The nose of a small sonar drone needs a guard that lets 40 kHz sound through and keeps twigs and fingers off a thin membrane behind it.

It sits in a nylon canopy, in a rebate 1.1 mm deep. Measure in the nose's plane from the foot of its centre line, y up, in mm. The rebate's edge is two cubic curves between (−9.6, 17.6) and (9.6, 17.6): the upper one has control points (±8.26, 24), the lower one (±9.12, −4.4). Its sides close inward at 12°.

Behind, centred on (0, 12.4), lie a 16 mm membrane, a 10 mm emitter and eight microphone ducts on a 6.3 mm radius. A rubber sleeve pushes the membrane forward against the guard with about 8 N for good. The guard must not stand proud of the nose. It is never taken out again, and dew reaches it. Plan for 5,000 a year.

A steady 8 N from behind and a permanent joint to nylon decide the material: PA6 with 30 % glass, in a dark grey that lets a laser through, so it can be welded round the rebate. Clips would take up room in an edge only 1.1 mm deep.

The plate is 1 mm thick and sits 0.1 mm below the nose. Its rim has the rebate's 12° bevel with 0.04 mm of play, so it centres itself.

The glass keeps the plate below the nose. Damp and loaded for good, plain PA6 creeps to a modulus of about 500 MPa, and the honeycomb keeps about a third of that. Taken as a disc of 9.5 mm radius, pushed on a ring of 6.2 mm radius, a plain plate would bulge 0.2 mm under the 8 N if its edge is held rigid, and up to 1 mm if the edge can tilt. Its middle would then stand at least 0.1 mm proud. With the glass, at about 4,000 MPa in the long run, it bulges 0.02 to 0.13 mm, and stays below the nose if the weld holds the edge even half rigid.

Sound passes through a honeycomb. The cells are 1.23 mm across flats at a pitch of 1.85 mm, which leaves webs of 0.62 mm and opens (1.23 / 1.85)² = 44 % of the field. Hexagons keep every web equally thick, and the cells are too small for a finger or most twigs. They cover the emitter and all eight ducts.

The chin stays solid, which gives the injection mould a place to feed the plate from behind. The cells widen toward the front by 1° a side, to leave their pins.

CAD program (build123d, mm):

```python
"""Grille, of PA6 with 30 % glass that lets a laser through. z = 0 at its back."""

import math
from build123d import *

CUT = Mode.SUBTRACT
DRAFT = 1
GRILLE = (9.6, 22.4, 17.6, 1.1, 0.86, 0.95)
GRILLE_FIELD = (8.75, 21.6, 17.5, 3, 0.9, 0.7)
GRILLE_T, GRILLE_SUNK, GRILLE_BEVEL, HONEYCOMB_PITCH, HONEYCOMB_WEB = 1, 0.1, 12, 1.85, 0.62
SONAR_AXIS = 12.4


def tan(degrees):
    return math.tan(math.radians(degrees))


def shield(half, top, shoulder, keel, roof, belly, inset=0):
    half, rise, drop = half - inset, (top - inset - shoulder) * 4 / 3, (shoulder - keel - inset) * 4 / 3
    with BuildSketch() as shape:
        with BuildLine():
            Bezier((half, shoulder), (roof * half, shoulder + rise), (-roof * half, shoulder + rise), (-half, shoulder))
            Bezier((-half, shoulder), (-belly * half, shoulder - drop), (belly * half, shoulder - drop), (half, shoulder))
        make_face()
    return shape.sketch


def lofted(sections, ruled=False):
    with BuildPart() as body:
        for plane, shape in sections:
            with BuildSketch(plane):
                add(shape)
        loft(ruled=ruled)
    return body.part


play, cell_r = 0.04, (HONEYCOMB_PITCH - HONEYCOMB_WEB) / 2
plate = lofted([(Plane.XY.offset(z), shield(*GRILLE, play + (GRILLE_SUNK + GRILLE_T - z) * tan(GRILLE_BEVEL))) for z in (0, GRILLE_T)])
field, row = shield(*GRILLE_FIELD, cell_r).face(), HONEYCOMB_PITCH * math.sqrt(3) / 2
cells = [(x, y) for k in range(-6, 7) for i in range(-5, 6) if field.is_inside((x := (i + k % 2 / 2) * HONEYCOMB_PITCH, y := SONAR_AXIS + 0.1 + k * row))]
with BuildPart() as grille:
    add(plate)
    with BuildSketch():
        with Locations(*cells):
            RegularPolygon(cell_r, 6, major_radius=False, rotation=30)
    extrude(amount=GRILLE_T, taper=-DRAFT, mode=CUT)

result = grille.part
```
